- Holds the tongue of a guard lock on the lid of a lathe's headstock bay. 300 a year.
- Datum: the front tongue screw, M5 x 8. The second sits 18.8 behind and 6.8 above it.
- The tongue's foot is 4 thick and lies on the tab's inner side. From that contact plane to the bay's end wall there are 5 mm.
- The underside of the lid, a 2 mm sheet of DC01, is 47.7 above the datum. The tab is fixed there and swings up with the lid. The sheet ends 3 mm from the contact plane, toward the end wall. On the other side, 5.25 mm further into the bay than that plane, a rib 8 thick and at least 19 deep is welded under the lid and runs past the tab's whole width.
- The lock holds up to 1,300 N, along the tongue, 20 degrees off the vertical, in a plane 16 further into the bay than the contact plane.
- The tongue must stay in line with the lock although the lid is slammed.

Only 5 mm lie between the tongue's foot and the end wall, so nuts behind the tab are out of the question. I cut it from 4 mm S235 and tap both holes through. An M5 x 8 screw passes the 4 mm foot and ends flush with the tab's far side, with five turns of thread in steel and 1 mm of air to the wall.

The tab is a flat laser-cut piece, 50 wide and up to 62 high, welded to the lid along its top edge. The lock's pull acts 18 mm from the tab's middle and bends it: 1,300 × 18 / (45 × 4² / 6) = 195 N/mm² beside a hole, under the 235 at which S235 yields. So the width is needed, and its long weld helps to keep the tongue in line. Alone, the lid's 2 mm sheet beside the weld doesn't bear the full 1,300 N: 16 mm from the pull it would see 1,300 × 16 / (50 × 2² / 6) = 624 N/mm², and DC01 yields at 280 at most. So a flat bar of S235, 15 x 5 and 50 long, ties the tab to the rib. It sits 4 mm under the lid, clear of the rib's weld, and fills the 5.25 mm between tab and rib but for 0.25. It is welded to the tab first, along its underside, and then to the rib at both ends. The pull then passes 2.75 mm beside the rib and leaves the sheet 1,300 × 2.75 / (50 × 2² / 6) = 107 N/mm², under the 140 that DC01 bears at least. The lid with this bar is still to be tested at 1,300 N. The holes follow the tongue's 20 degree tilt and have at least 9 mm of steel below them. The two lower corners are rounded to 6, since hands reach in here when the lid is open.

The model, in build123d:

```python
"""Lid tab, in the lathe's coordinates: x runs toward the bay's end wall, y rearward, z up.

The datum, the front tongue screw, meets the contact plane at (2443, 511.8, 1346.3).
"""

import math
from build123d import *

SHEET = 2
LENGTH = 2450
BAY_TOP = 1396
CUT = Mode.SUBTRACT
WAYS = {"+x": (1, 0, 0), "-x": (-1, 0, 0), "+y": (0, 1, 0), "-y": (0, -1, 0), "+z": (0, 0, 1), "-z": (0, 0, -1)}
PITCH = {3: 0.5, 4: 0.7, 5: 0.8, 6: 1, 8: 1.25, 10: 1.5, 12: 1.75, 16: 2}


def point(axis, w, u, v):
    return Vector(*{"x": (w, u, v), "y": (u, w, v), "z": (u, v, w)}[axis])


def facing(way, w, u, v):
    """A place whose z points the given way."""
    return Plane(point(way[1], w, u, v), x_dir=point(way[1], 0, 1, 0), z_dir=WAYS[way]).location


def grid(us, vs):
    return [(u, v) for u in us for v in vs]


def rounded(corners, radii, closed):
    """Lines through the corners, joined by tangent arcs."""
    spans = []
    for k, (corner, r) in enumerate(zip(corners, radii)):
        if not r:
            spans.append((corner, None, corner))
            continue
        back, on = (corners[k - 1] - corner).normalized(), (corners[(k + 1) % len(corners)] - corner).normalized()
        half = math.acos(back.dot(on)) / 2
        reach = r / math.tan(half)
        spans.append((corner + back * reach, corner + (back + on).normalized() * (r / math.sin(half) - r), corner + on * reach))
    edges = []
    for k, (start, middle, end) in enumerate(spans):
        if middle is not None:
            edges.append(Edge.make_three_point_arc(start, middle, end))
        following = spans[(k + 1) % len(spans)][0]
        if (closed or k + 1 < len(spans)) and (following - end).length > 1e-6:
            edges.append(Edge.make_line(end, following))
    return Wire(edges)


def sketch(axis, w, corners):
    """A face through corners (u, v) or (u, v, radius)."""
    return Face(rounded([point(axis, w, *c[:2]) for c in corners], [c[2] if len(c) > 2 else 0 for c in corners], True))


def prism(axis, w0, w1, corners, mode=Mode.ADD):
    extrude(sketch(axis, w0, corners), amount=w1 - w0, dir=point(axis, 1, 0, 0), mode=mode)


class Screws:
    def __init__(self, head, d, length, grip, places, sunk=0):
        self.head, self.d, self.length, self.grip, self.places, self.sunk = head, d, length, grip, places, sunk

    def at(self, *frames):
        return Screws(self.head, self.d, self.length, self.grip, [frame * place for frame in frames for place in self.places], self.sunk)


def buttons(way, w, spots, grip=SHEET, d=5, length=10):
    return Screws("Button", d, length, grip, [facing(way, w, u, v) for u, v in spots])


def tap(*patterns):
    depths = [screws.length + 3 * PITCH[screws.d] for screws in patterns]
    add([place * Pos(0, 0, -depth) * Solid.make_cylinder(screws.d / 2, depth - screws.grip) for screws, depth in zip(patterns, depths) for place in screws.places], mode=CUT)


LID_LOCK = facing("-x", LENGTH - SHEET, 540, 1298) * Rot(0, 0, 160)
TONGUE_SCREWS = buttons("+z", 9, grid((-10, 10), (55,)), 4, length=8)

# Carries the lock's tongue
with BuildPart() as piece:
    prism("x", LENGTH - 7, LENGTH - 3, [(496, BAY_TOP - SHEET), (496, 1332, 6), (546, 1340, 6), (546, BAY_TOP - SHEET)])
    low, high = BAY_TOP - SHEET - 19, BAY_TOP - SHEET - 4
    prism("x", LENGTH - 12, LENGTH - 7, [(496, low), (546, low), (546, high), (496, high)])  # flat bar, welded on; it ties the tab to the lid's rib
    tap(TONGUE_SCREWS.at(LID_LOCK))

result = piece.part
```
